Two of these walls carry each drawer of a sideboard on its slides; 800 are needed a year.

Sizes in mm, from the middle of the wall's length and height:
- Front and rear walls, 150 high, have inner faces 426 apart. At each end they have a seat 14 wide and 1 deep, where this wall is clamped against a step. Its outer face must end flush with their ends.
- Each seat holds six dovetail sockets at 25 pitch, open at the wall's end: 10 deep, 14 wide at the floor, 11.2 at the neck, with mouths eased by 2. They run 6 in before their round ends begin.
- A 6 mm bottom panel has its underside 65.5 below the middle and enters 5.5.
- A slide rail on the outer face takes 4 mm screws that bite 11.8, at mid-height, 190 either side of the middle and on it.
- Load: 10 kg in the drawer, and a 100 N pull on its front.

The pull on the front passes through this wall to the slide, so its ends should lock rather than rely on glue alone. Six dovetails at each end do that. They are routed in 15 mm plywood, which is then varnished.

The tails are only 6 mm thick, to suit the straight part of the sockets. The rest of the wall's thickness butts against the seat and covers the sockets' round ends. The tails are 0.1 mm narrower than the sockets on each side and 0.3 mm shorter, which leaves room for glue. A 2 mm radius at each root matches the eased mouths.

Plywood varies in thickness, so the last 2 mm of the inner face at each end is cut down to leave exactly 14 mm. That fits the seat and keeps the outer face flush.

The bottom's groove, 6.4 wide and 6 deep, runs out at both ends without touching the tails. The slide's pilots are 12 mm deep, so the inside stays unbroken.

CAD program (CadQuery, mm):

```python
"""Drawer side."""

from math import radians, tan
import cadquery as cq

GROOVE_W = 6.4
PILOT_D = 2.7
GAP = 3
SLIDE_L = 450
SLIDE_BOX_Y = (35, 225, 415)
SLIDE_PILOT_DEEP = 12
BOX_T, BOX_H, BOX_GROOVE_DEEP, BOX_LIP = 15, 150, 6, 9.5
BOX_STEP = 1  # a rebate in back and sub-front: the sides are clamped against its step, which sets the box's width
BOX_SEAT_T, BOX_SEAT_L = 14, 2  # there the sides are cut to thickness, since 15 plywood runs from 14.3 to 15.3
TAIL_PITCH, TAIL_W, TAIL_L, TAIL_T, TAIL_SLOPE, TAIL_R = 25, 14, 10, 6, 8, 2
TAIL_PLAY, TAIL_END_PLAY = 0.1, 0.3
TAIL_NECK = TAIL_W - 2 * TAIL_L * tan(radians(TAIL_SLOPE))
TAIL_COUNT = BOX_H // TAIL_PITCH
BOX_L = SLIDE_L + 2 * GAP
BOX_GROOVE_Y = BOX_LIP + (GROOVE_W - BOX_H) / 2  # runs out behind the lowest tail
SHOULDER_X = BOX_L / 2 - BOX_T + BOX_STEP
BOX_PILOTS = [(y - SLIDE_L / 2, 0) for y in SLIDE_BOX_Y]
DOWN = (True, True, False)

wall = cq.Workplane("XY", origin=(0, 0, -BOX_T)).box(2 * SHOULDER_X, BOX_H, BOX_T, centered=DOWN)
seats = (
    cq.Workplane("XY", origin=(0, 0, BOX_SEAT_T - BOX_T))
    .pushPoints([(-SHOULDER_X, 0), (SHOULDER_X, 0)])
    .box(2 * BOX_SEAT_L, BOX_H, BOX_T - BOX_SEAT_T, centered=DOWN)
)

neck, end = TAIL_NECK / 2 - TAIL_PLAY, SHOULDER_X + TAIL_L - TAIL_END_PLAY
tip = neck + (end - SHOULDER_X) * tan(radians(TAIL_SLOPE))
side = [(SHOULDER_X, -BOX_H / 2)]
for i in range(TAIL_COUNT):
    y = (i - (TAIL_COUNT - 1) / 2) * TAIL_PITCH
    side += [(SHOULDER_X, y - neck), (end, y - tip), (end, y + tip), (SHOULDER_X, y + neck)]
side.append((SHOULDER_X, BOX_H / 2))
tails = (
    cq.Workplane("XY", origin=(0, 0, -BOX_T))
    .polyline(side + [(-x, -y) for x, y in side])
    .close()
    .extrude(TAIL_T)
    .edges("|Z")
    .edges(cq.selectors.BoxSelector((1 - end, 1 - BOX_H / 2, -BOX_T), (end - 1, BOX_H / 2 - 1, 0)))
    .fillet(TAIL_R)
)

groove = cq.Workplane("XY", origin=(0, BOX_GROOVE_Y, -BOX_GROOVE_DEEP)).box(
    BOX_L, GROOVE_W, BOX_GROOVE_DEEP, centered=DOWN
)
pilots = (
    cq.Workplane("XY", origin=(0, 0, -BOX_T))
    .pushPoints(BOX_PILOTS)
    .circle(PILOT_D / 2)
    .extrude(SLIDE_PILOT_DEEP)
)

result = wall.cut(seats).union(tails).cut(groove).cut(pilots)
```
